- Closes the top of a quadcopter's hollow arm and carries the rotor's bearings. Four per aircraft, 400,000 a year.
- Measured from the elbow axis, x outward, heights from the ground.
- Arm meets it at 31, with sockets 3.2 wide and 0.8 deep at x = 24.3 and (55.3, ±10.5). Its rim there is 9.6 in radius round the elbow axis, narrows by 2° a side, and is 14.7 in radius round x = 49. Screws are 1.4 mm, reaching 33.8 at the first and 33.9 at the others.
- Motor: 10 across at x = 37.45, top 29.5. Its pinion must run 11.55 from the rotor axis at x = 49. The motor needs cooling air from the rotor's wash.
- Wheel on the rotor axis: 20.2 across, from 31.4 to 33.4; its hub meets the lower bearing at 34.6.
- Two bearings, 2 × 5 × 2.5. The propeller hub starts at 45.1.
- Spring, 3.8 across at x = 6.3, stands from 28.6 and needs 5.5 of length; it pushes up with 16 N.
- Elbow post and four wires come through at the axis. The body's jaw is at 35.2.
- Thrust 0.8 N; the shop's moulds open straight.

Gear centres of 11.55 mm at module 0.3 leave little room for error, so the bearings and the motor's nose are located by the same moulding. A collar with a bore of about 10 mm holds the top 2.2 mm of the motor. It is open on the side where the wheel passes, and a rib 0.1 above the motor's face keeps it down.

The bearings sit in a tower 7.4 mm across, from 34.6 to 45. Their seats are 4.96 mm for a press fit, one at each end, with a narrower bore between as a shoulder. The cavity forms the upper seat and the core the lower one, so no slide is needed. The bearing centres are 7.9 mm apart.

ABS suits the press fits and tapping screws; the wall is 1.1 mm. The opening over the elbow is 14 mm round but stops at x = 3.7, which leaves roof above the spring. Five slots of 4.4 × 1.3 mm just behind the motor let the wash in.

The part in CadQuery (millimetres):

```python
"""Arm cover."""

import math
import cadquery as cq

ARM_LOW = 26.2
SEAM = 31  # the arm and this cover part here
ARM_TOP = 35.2
STUB_TOP = 39.7
ARM_WALL = 1.1
THIN_WALL = 1.0
DRAFT = 0.7
SCREW_PILOT = 1.1
MID_SCREW = 5
PILOT_SPARE = 0.6
BOSS_D, SPIGOT_D, SPIGOT = 3.1, 3, 0.8
ARM_LENGTH = 49
HUB_R, ARM_TAPER, BEAM_LENGTH = 9.6, -2, 42
HUB_OPENING, HUB_OPENING_END = 7, 3.7
BEAM_TOP_EDGE = [(0, SEAM), (0.2, 34.1), (1.3, ARM_TOP)]
POD_R = 14.7
POD_ROOF = [(14.5, 35.6, 2.5), (8, 37.4, 6), (0, 37.8, 0)]
ARM_SCREW, POD_SCREWS = (24.3, 0), [(55.3, 10.5), (55.3, -10.5)]
ARM_SCREW_SEAT = 28.8
INLET_X, INLET_SIZE, INLET_PITCH, INLETS = 28.9, (4.4, 1.3), 2.4, 5  # the rotor's wash goes in here, down round the motor and out at the foot
MODULE = 0.3
PINION_TEETH = 11
GEAR_TEETH = 66
MOTOR_AT = ARM_LENGTH - MODULE * (PINION_TEETH + GEAR_TEETH) / 2
POD, MOTOR = (ARM_LENGTH, 0), (MOTOR_AT, 0)
MOTOR_D = 10
MOTOR_FACE = 29.5
MOTOR_COLLAR = 2.2
BEARING_D = 5
BEARING_H = 2.5
TOWER_LOW, TOWER_TOP, TOWER_D = 34.6, 45, 7.4
PRESS = 0.04


def tan(degrees):
    return math.tan(math.radians(degrees))


def polar(radius, degrees, centre=(0, 0)):
    return centre[0] + radius * math.cos(math.radians(degrees)), centre[1] + radius * math.sin(math.radians(degrees))


def moved_in(corners, inset):
    """Anticlockwise corners (u, v[, radius]) with every side moved inward."""
    result = []
    for a, b, c in zip([corners[-1], *corners], corners, [*corners[1:], corners[0]]):
        here = cq.Vector(*b[:2])
        p, q = (here - cq.Vector(*a[:2])).normalized(), (cq.Vector(*c[:2]) - here).normalized()
        here += cq.Vector(-p.y - q.y, p.x + q.x) * (inset / (1 + p.dot(q)))
        radius = b[2] if len(b) > 2 else 0
        result.append((here.x, here.y, max(radius - inset * math.copysign(1, p.cross(q).z), 0.4) if radius else 0))
    return result


def lever(radius, taper, length, inset, z):
    """The outline of a bar along +x with a round end about the origin."""
    radius -= inset
    side, far = polar(radius, 90 + taper), radius / math.cos(math.radians(taper)) + (length - inset) * tan(taper)
    return (
        cq.Workplane("XY", origin=(0, 0, z))
        .moveTo(*side)
        .threePointArc((-radius, 0), (side[0], -side[1]))
        .lineTo(length - inset, -far)
        .lineTo(length - inset, far)
        .close()
        .val()
    )


def turned(corners, at):
    """A half section (r, z[, radius]) turned about an upright axis."""
    line = cq.Workplane("XZ").moveTo(*corners[0][:2])
    for a, b, c in zip(corners, corners[1:], [*corners[2:], corners[0]]):
        if len(b) > 2 and b[2]:
            here = cq.Vector(*b[:2])
            p, q = (cq.Vector(*a[:2]) - here).normalized(), (cq.Vector(*c[:2]) - here).normalized()
            reach = b[2] / math.tan(p.getAngle(q) / 2)
            start, end = here + p * reach, here + q * reach
            line = line.lineTo(start.x, start.y).tangentArcPoint((end.x, end.y), relative=False)
        else:
            line = line.lineTo(*b[:2])
    return line.close().revolve(360, (0, 0, 0), (0, 1, 0)).translate((*at, 0))


def boss(at, z0, z1, d):
    """A drafted boss or core pin that grows from z0 and is d across at its free end z1."""
    height = abs(z1 - z0)
    return cq.Solid.makeCone(d / 2 + height * tan(DRAFT), d / 2, height, cq.Vector(*at, z0), cq.Vector(0, 0, z1 - z0))


def rib(a, b, z0, z1, thickness=THIN_WALL):
    """A drafted rib from a to b that grows down from z0 to its free edge z1."""
    run = cq.Vector(*b) - cq.Vector(*a)
    spread = 2 * (z0 - z1) * tan(DRAFT)
    plane = cq.Plane(origin=((a[0] + b[0]) / 2, (a[1] + b[1]) / 2, z0), xDir=(run.x, run.y, 0), normal=(0, 0, -1))
    return cq.Workplane(plane).rect(run.Length + spread, thickness + spread).extrude(z0 - z1, taper=DRAFT)


def beam(inset):
    """The bar of the arm; with an inset, the room inside it, open past the seam."""
    levels = moved_in([*BEAM_TOP_EDGE, (99, ARM_TOP), (99, SEAM)], -inset)[:-2]
    levels[0] = (levels[0][0], SEAM - bool(inset), 0)
    return cq.Solid.makeLoft([lever(HUB_R, ARM_TAPER, BEAM_LENGTH, step, z) for step, z, _ in levels], True)


def cover_body(inset=0):
    section = moved_in([(-5, SEAM), (POD_R, SEAM), *POD_ROOF[:-1], (-5, POD_ROOF[-1][1])], inset)
    low = SEAM - bool(inset)
    pod = turned([(0, low), (section[1][0], low), *section[2:4], (0, POD_ROOF[-1][1] - inset)], POD)
    return pod.union(beam(inset))


def motor_collar(roof):
    """Centres the motor's nose in the same moulding as the bearings; it is open toward the main gear."""
    bore, low, outer = MOTOR_D / 2 + 0.01, MOTOR_FACE - MOTOR_COLLAR, MOTOR_D / 2 + THIN_WALL
    collar = turned([(bore + 0.4, low), (outer, low), (outer + 0.1, roof), (bore - 0.06, roof), (bore, MOTOR_FACE - 0.3), (bore + 0.015, low + 0.6)], MOTOR)
    return collar.cut(boss(POD, low - 1, roof + 1, MODULE * (GEAR_TEETH + 2) + 0.7))


roof, seat = POD_ROOF[-1][1] - ARM_WALL / 2, (BEARING_D - PRESS) / 2
screws = (ARM_SCREW, *POD_SCREWS)

room = cover_body(ARM_WALL).cut(boss(POD, roof, TOWER_LOW, TOWER_D))
for at in screws:
    room = room.cut(boss(at, roof, SEAM - 2, BOSS_D - 0.03))
for at, a in zip(POD_SCREWS, (59, -59)):
    room = room.cut(rib(polar(1, a, at), polar(3, a, at), roof, SEAM, 2))

cover = cover_body().cut(room)

# Bearing tower
cover = cover.union(turned([(0, roof), (TOWER_D / 2 + 1.6, roof), (TOWER_D / 2 + 0.2, roof + 1.8, 2), (TOWER_D / 2, TOWER_TOP, 0.5), (0, TOWER_TOP)], POD))
bore = [(seat + 0.5, TOWER_LOW - 0.2), (seat, TOWER_LOW + 0.3), (seat, TOWER_LOW + BEARING_H), (seat - 0.35, TOWER_LOW + BEARING_H),
        (seat - 0.42, TOWER_TOP - BEARING_H), (seat, TOWER_TOP - BEARING_H), (seat, TOWER_TOP - 0.3), (seat + 0.5, TOWER_TOP + 0.2)]
cover = cover.cut(turned([(0, bore[0][1]), *bore, (0, bore[-1][1])], POD))

# Opening over the hub for post and wires, short of the detent spring's seat
half_chord = math.sqrt(HUB_OPENING**2 - HUB_OPENING_END**2)
cover = cover.cut(
    cq.Workplane("XY", origin=(0, 0, SEAM))
    .moveTo(HUB_OPENING_END, half_chord)
    .threePointArc((-HUB_OPENING, 0), (HUB_OPENING_END, -half_chord))
    .close()
    .extrude(STUB_TOP - SEAM)
)

# Collar round the motor, the rib that keeps it down, and the air inlets behind it
collar_space = cover_body(ARM_WALL / 2).union(
    cq.Workplane("XY", origin=(*MOTOR, ARM_LOW)).circle(MOTOR_D).extrude(SEAM - ARM_LOW)
)
cover = cover.union(motor_collar(roof).intersect(collar_space))
cover = cover.union(rib((MOTOR_AT - MOTOR_D / 2 - 0.5, 0), (MOTOR_AT - 3.2, 0), ARM_TOP - ARM_WALL / 2, MOTOR_FACE + 0.1))
cover = cover.cut(
    cq.Workplane("XY", origin=(INLET_X, 0, ARM_TOP + 0.5))
    .rarray(1, INLET_PITCH, 1, INLETS)
    .slot2D(*INLET_SIZE)
    .extrude(-ARM_WALL - 0.7)
)

for at in screws:
    cover = cover.union(boss(at, SEAM + 0.5, SEAM - SPIGOT, SPIGOT_D))
for at in screws:
    cover = cover.cut(boss(at, SEAM - 1, ARM_SCREW_SEAT + MID_SCREW + PILOT_SPARE, SCREW_PILOT - 0.05))

result = cover
```
